Behind each bearing block of a gear pump, a rubber seal separates oil at up to 205 bar from oil at almost none. The gap that it must bridge, between the block's back and the end cover, varies from 0 to 0.28 mm. Design the piece that stops the rubber being driven into that gap.

Datum: midway between the block's two bores, at y = ±15.7; the pump's outlet is at +x. The seal lies in a groove 3.2 wide and 2.6 deep, and is itself 2.2 wide and 2 thick. The groove's centre line starts at the datum and runs round the upper bore at radius 13, past +x and +y to 5° beyond −x, then straight out to the block's edge. The lower half mirrors it. The block's outline is two 36.5 circles about the bores, blended at radius 5.5. Oil at 60 °C; 600 a year.

A flat strip that lies on top of the rubber, against the cover, fills the mouth of the groove. It has to be stiffer than rubber but still lie flat on the cover, so I cut it from 1 mm acetal sheet.

The thickness follows from the gap. At 0.28 the seal has 2.6 + 0.28 − 1 = 1.88 of height, so its 2 mm is still squeezed; below 0.88 of strip it would go slack. At the same gap 0.72 of the strip remains in the groove. Pushed sideways by 205 bar, it bears on the groove's wall with 20.5 / 0.72 = 28 N/mm², which acetal stands.

Its width of 3 leaves 0.1 a side in the groove. It follows the seal's whole track in one piece, and its ends are trimmed to the block's outline so that they don't stand out beyond it.

CAD program (FreeCAD, mm):

```python
"""Back-up strip. It lies on the pressure seal and bridges the gap behind the bush block, so that the rubber is not driven into it."""

import math

import FreeCAD as App
import Part
from FreeCAD import Vector

MODULE = 2.5
TEETH = 12
SHIFT = 0.3
GEAR_CENTRES = 31.4
GEAR_D = MODULE * (TEETH + 2 + 2 * SHIFT)
LOAD_SEAL_R = 13
LOAD_SEAL_END = 185
BACK_UP_W = 3
BACK_UP_T = 1


def polar(r, angle, across=0):
    """A point at r from the upper gear axis along angle, then across to the left of that direction."""
    c, s = math.cos(math.radians(angle)), math.sin(math.radians(angle))
    return Vector(r * c - across * s, GEAR_CENTRES / 2 + r * s + across * c, 0)


def figure_three(width, thickness):
    """The band that fences outlet pressure in behind a bush block: round both journals, and out to the rim."""
    w = width / 2
    inner = LOAD_SEAL_R - w
    outer = LOAD_SEAL_R + w
    outer_side = math.sqrt(outer**2 - w**2)
    rim_side = math.sqrt((GEAR_D / 2) ** 2 - w**2)
    bend = w * math.sqrt(0.5)
    end = LOAD_SEAL_END
    middle = (end - 90) / 2

    # Upper half, from the waist round the journal to the rim and back
    waist_left = polar(GEAR_CENTRES / 2, -90, -w)
    waist_right = polar(GEAR_CENTRES / 2, -90, w)
    left_top = polar(LOAD_SEAL_R, -90, -w)
    inner_start = polar(inner, -90)
    inner_end = polar(inner, end)
    arm_low = polar(LOAD_SEAL_R, end, w)
    rim_low = polar(rim_side, end, w)
    rim_high = polar(rim_side, end, -w)
    outer_start = polar(outer_side, end, -w)
    outer_end = polar(outer_side, -90, w)

    edges = [
        Part.LineSegment(waist_left, left_top),
        Part.Arc(left_top, polar(LOAD_SEAL_R - bend, -90, -bend), inner_start),
        Part.Arc(inner_start, polar(inner, middle), inner_end),
        Part.Arc(inner_end, polar(LOAD_SEAL_R - bend, end, bend), arm_low),
        Part.LineSegment(arm_low, rim_low),
        Part.Arc(rim_low, polar(GEAR_D / 2, end), rim_high),
        Part.LineSegment(rim_high, outer_start),
        Part.Arc(outer_start, polar(outer, middle), outer_end),
        Part.LineSegment(outer_end, waist_right),
        Part.LineSegment(waist_right, waist_left),
    ]
    profile = Part.Face(Part.Wire([e.toShape() for e in edges]))
    half = profile.extrude(Vector(0, 0, thickness))
    return half.fuse(half.mirror(Vector(0, 0, 0), Vector(0, 1, 0))).removeSplitter()


result = figure_three(BACK_UP_W, BACK_UP_T)
Part.show(result)
```
